A swing arm turns on two ball bearings, one on each side of a frame plate. Your part is the fixed sleeve inside them. Measure z outward from the frame's outer face. The frame is 1.9 mm thick with a 6.2 mm hole.

Both bearings have a 6 mm bore and are 3 mm wide. The outer lies at z 1.9 to 4.9 and must be free to shift 0.5 mm each way, since sheet thickness varies. The inner lies at z −4.9 to −7.9, between two rings 3 mm long with 6.1 mm bore. An M4 screw enters from outside, and its nut must clamp rings, inner bearing, frame and sleeve together. In the worst case the outer bearing presses with 220 N and the inner with 155 N the other way. 4,000 a year; dry and dusty.

One sleeve has to clamp one bearing and leave the other loose. A flange does it: 11 mm in diameter and 1.3 mm thick, it bears on the frame's outer face. Everything inboard is squeezed between it and the nut.

The inboard journal is 9.9 mm long and ends 1 mm short of the second ring's far end, so the nut presses on the ring and never on the sleeve. The outboard journal ends at z 5.36. The screw head rests there, and the outer bearing keeps about 0.5 mm to the head and to the flange.

I turn it from brass C360, which cuts cleanly to the fine journals. They are 5.98 mm, a slide fit in the bearings, and the bore is 4.1 mm for the M4. The highest bending is at the frame's outer face, just under the flange: 155 N × 6.4 mm / 16.4 mm³ = 60 MPa, leaving out the help of the screw and rings.

The part in build123d (millimetres):

```python
"""Pivot sleeve. Both journals of an arm; its flange bears on the outside of the frame at z = 0."""

from build123d import *

SHEET = 1.9
PLATE = 2.28
FRAME_Y = 86
JOURNAL_PLAY = 0.02
END_FLOAT = 0.5
PIVOT_BEARING = PIVOT_BORE, PIVOT_W, PIVOT_FLANGE, PIVOT_LIP = 6, 3, 11.2, 0.6  # MF106ZZ, 218 N static
ARM_GAP = 7
RING_L = 3
ARM_IN = FRAME_Y - SHEET - RING_L - PIVOT_W + PIVOT_LIP  # an arm's inboard face
ARM_OUT = ARM_IN + 2 * PLATE + ARM_GAP  # and its outboard face
SLEEVE_D, SLEEVE_BORE, SLEEVE_FLANGE_D, SLEEVE_FLANGE = PIVOT_BORE - JOURNAL_PLAY, 4.1, 11, 1.3
SLEEVE_OUT = ARM_OUT + PIVOT_LIP + END_FLOAT - FRAME_Y  # the outer bearing floats on the sleeve
SLEEVE_IN = SHEET + PIVOT_W + 2 * RING_L - 1  # it ends inside the second ring, so that the nut clamps the inner bearing
LOW = (Align.CENTER, Align.CENTER, Align.MIN)
HIGH = (Align.CENTER, Align.CENTER, Align.MAX)

with BuildPart() as sleeve:
    Cylinder(SLEEVE_D / 2, SLEEVE_IN, align=HIGH)
    Cylinder(SLEEVE_D / 2, SLEEVE_OUT, align=LOW)
    chamfer(sleeve.edges().filter_by(GeomType.CIRCLE), 0.3)
    Cylinder(SLEEVE_FLANGE_D / 2, SLEEVE_FLANGE, align=LOW)
    Hole(SLEEVE_BORE / 2)

result = sleeve.part
```
